To put a home exercise machine away, its owner tips it forward onto two small wheels and pushes it across floors and carpet edges. We need that wheel. It turns on a fixed steel sleeve, 16 mm outside and 44 mm long, held between two flat ears 44 mm apart; the web that joins the ears passes 27 mm from the sleeve's axis. Each wheel carries up to 350 N at walking pace for a few minutes a week, in dry rooms and with no upkeep. We use 40,000 a year.

The load is modest and the running time short, so the wheel can turn directly on the steel sleeve. I mould it in PP, which needs no grease there: 350 N over 16 x 43 mm is about 0.5 MPa.

It is 50 mm across, which leaves 2 mm under the bracket's web. The rim is 38 mm wide to spread the load on carpet, and stays 3 mm clear of each ear. The hub is longer, 43 mm, so it alone guides the wheel sideways, with 1 mm of play in all.

Rim and hub are joined by a 3 mm web in the middle. The mould parts there, so rim, hub and bore all taper both ways from it. The bore is 16.4 mm at the middle, 0.4 mm over the sleeve, and opens slightly toward its ends. Walls of about 3 mm throughout cool evenly.

The model, in CadQuery:

```python
"""Wheel."""

import cadquery as cq

WHEEL_R = 25
WHEEL_SLEEVE = (16, 2.8)

bore = WHEEL_SLEEVE[0] / 2 + 0.2
half = [
    (WHEEL_R - 0.4, 19),
    (WHEEL_R - 3, 19),
    (WHEEL_R - 3.4, 1.5),
    (bore + 3.2, 1.5),
    (bore + 2.8, 21.5),
    (bore + 0.25, 21.5),
]
# radii at which the rim's outer edges and the web's corners are rounded
rounded = (WHEEL_R - 0.4, WHEEL_R - 3.4, bore + 3.2)

# The profile (r, z) revolved about z.
result = (
    cq.Workplane("XZ")
    .polyline([(bore, 0), *((r, -z) for r, z in reversed(half)), (WHEEL_R, 0), *half])
    .close()
    .revolve(360, (0, 0, 0), (0, 1, 0))
    .edges("%CIRCLE")
    .filter(lambda e: any(abs(e.radius() - r) < 0.01 for r in rounded))
    .fillet(1)
)
```
